What the user touches on a centrifuge lid is this pull knob. Lifting it 2 mm frees the latch, and the lid then comes up with it.

Zero is the shoulder of the stem that carries the knob.

- Stem: Ø4.8 below zero; above it a knurled peg, Ø4.43 and 3.6 mm long, ending in a dome that rises another 1.2 mm and may show.
- Below: a fixed neck of Ø8 up to -0.2, and a flange of Ø21 at -3.2. The knob must not touch either at rest.
- Gloved fingertips must get underneath: at least 4 mm over the flange.
- Pulled with up to 25 N in daily use, 80 N at worst; also pressed down to close the lid.
- Rotates at 15,000 rpm, gets wiped, washed and autoclaved.
- Quantity: 1,000 a year.

A round, solid knob is balanced by its shape and quick to turn. Stainless 303, polished, wipes clean and stands the autoclave.

The outside is Ø15.5 over a Ø10 hub, so the rim overhangs by 2.75 mm for the fingertips. The hub ends at zero, 0.2 mm over the neck. From there the underside steps up and slopes outward, so the rim's lower edge is 5.1 mm above the flange. The rim is 1.1 mm thick with rounded edges, and the top is slightly crowned.

The hole is Ø4.4, 0.03 mm under the peg, and is pressed on until the hub meets the stem's shoulder. A closing press then goes through that shoulder, while a pull relies on the knurl, so the 80 N should be tried on first samples. The hole runs right through, and the stem's dome finishes the middle of the top face. Crown, hole and underside are cut in one chucking.

CAD program (CadQuery, mm):

```python
"""Knob. The stem's shoulder, zero in the brief, is at z = 6.4 here."""

import cadquery as cq

BREAK = 0.3
ROUND = 0.5
KNOB_D, KNOB_TOP, KNOB_CROWN, KNOB_CROWN_R, KNOB_FLAT_D, KNOB_RIM = 15.5, 10, 0.6, 15, 9, 1.1
KNOB_HUB_D, KNOB_FOOT, KNOB_UNDER = 10, 6.4, 7.5
DOME_D = 4.4


def section(corners):
    """A half section from its corners: (radius, z), or (radius, z, fillet)."""
    points = [c[:2] for c in corners]
    sketch = cq.Sketch().polygon([*points, points[0]])
    for r, z, radius in (c for c in corners if len(c) == 3):
        sketch = sketch.reset().vertices(cq.selectors.NearestToPointSelector((r, z, 0))).fillet(radius)
    return sketch.reset()


KNOB_EDGE_Z = KNOB_TOP - KNOB_CROWN
KNOB_HUB = [(KNOB_HUB_D / 2 - BREAK, KNOB_FOOT), (KNOB_HUB_D / 2, KNOB_FOOT + BREAK), (KNOB_HUB_D / 2, KNOB_UNDER, ROUND),
            (KNOB_D / 2, KNOB_EDGE_Z - KNOB_RIM, ROUND)]
KNOB_FACE = [(KNOB_D / 2, KNOB_EDGE_Z, ROUND), (KNOB_FLAT_D / 2, KNOB_TOP, KNOB_CROWN_R)]

knob = (
    cq.Workplane("XZ")
    .placeSketch(section([*KNOB_HUB, *KNOB_FACE, (DOME_D / 2 + BREAK, KNOB_TOP), (DOME_D / 2, KNOB_TOP - BREAK), (DOME_D / 2, KNOB_FOOT)]))
    .revolve(360, (0, 0, 0), (0, 1, 0))
)

result = knob
```
